The front rollers of a robotic mower swivel under load on turf and paving, and each needs a soft outer ring; that makes 4,000 a year. The ring goes round a hard drum made of two halves, 81.4 mm across in its middle and 82 mm across at 32.5 mm to either side, where lips of 87 mm begin. It carries up to 100 N in rain and mud, with the axle 48 mm above the ground.

The ring must grip its drum without glue, so that a worn one can be replaced. A thermoplastic elastomer stretches enough for this and is injection moulded.

The bore is 0.9 mm under the drum's radius everywhere, a stretch of 2.2 %, and follows the drum's slight waist. The ring fills the 65 mm between the lips, which hold it sideways.

Outside it is moulded as a barrel: 96 mm across in the middle, twice the axle's height, and 90 mm at the edges. Stretched over the drum it grows by about 0.8 mm in radius, so the axle stands nearly 49 mm above the ground until the load presses the rubber in. On paving it stands on the crown, so less of its width scrubs when the roller swivels. On soft turf it sinks until more of the width carries. The rubber is moulded 8.2 mm thick at the crown and 4.9 mm at the edges, where it stands 2.3 mm above the lips once it is on the drum. The mould parts at the crown.

The part in FreeCAD (millimetres):

```python
"""Caster tread."""

import FreeCAD as App
import Part
from FreeCAD import Vector

CASTER_R = 48
CASTER_W = 70
TREAD_STRETCH = 0.9
CASTER_CORE_R = 41
CASTER_LIP_R = 43.5

edge, bore = CASTER_W / 2 - 2.5, CASTER_CORE_R - TREAD_STRETCH
top = Vector(CASTER_LIP_R + 1.5, 0, edge)
bottom = Vector(CASTER_LIP_R + 1.5, 0, -edge)

inside = Part.makePolygon([top, Vector(bore, 0, edge), Vector(bore - 0.3, 0, 0), Vector(bore, 0, -edge), bottom])
crown = Part.Arc(bottom, Vector(CASTER_R, 0, 0), top).toShape()
profile = Part.Face(Part.Wire(inside.Edges + [crown]))
tread = profile.revolve(Vector(0, 0, 0), Vector(0, 0, 1), 360)

result = tread
Part.show(result)
```
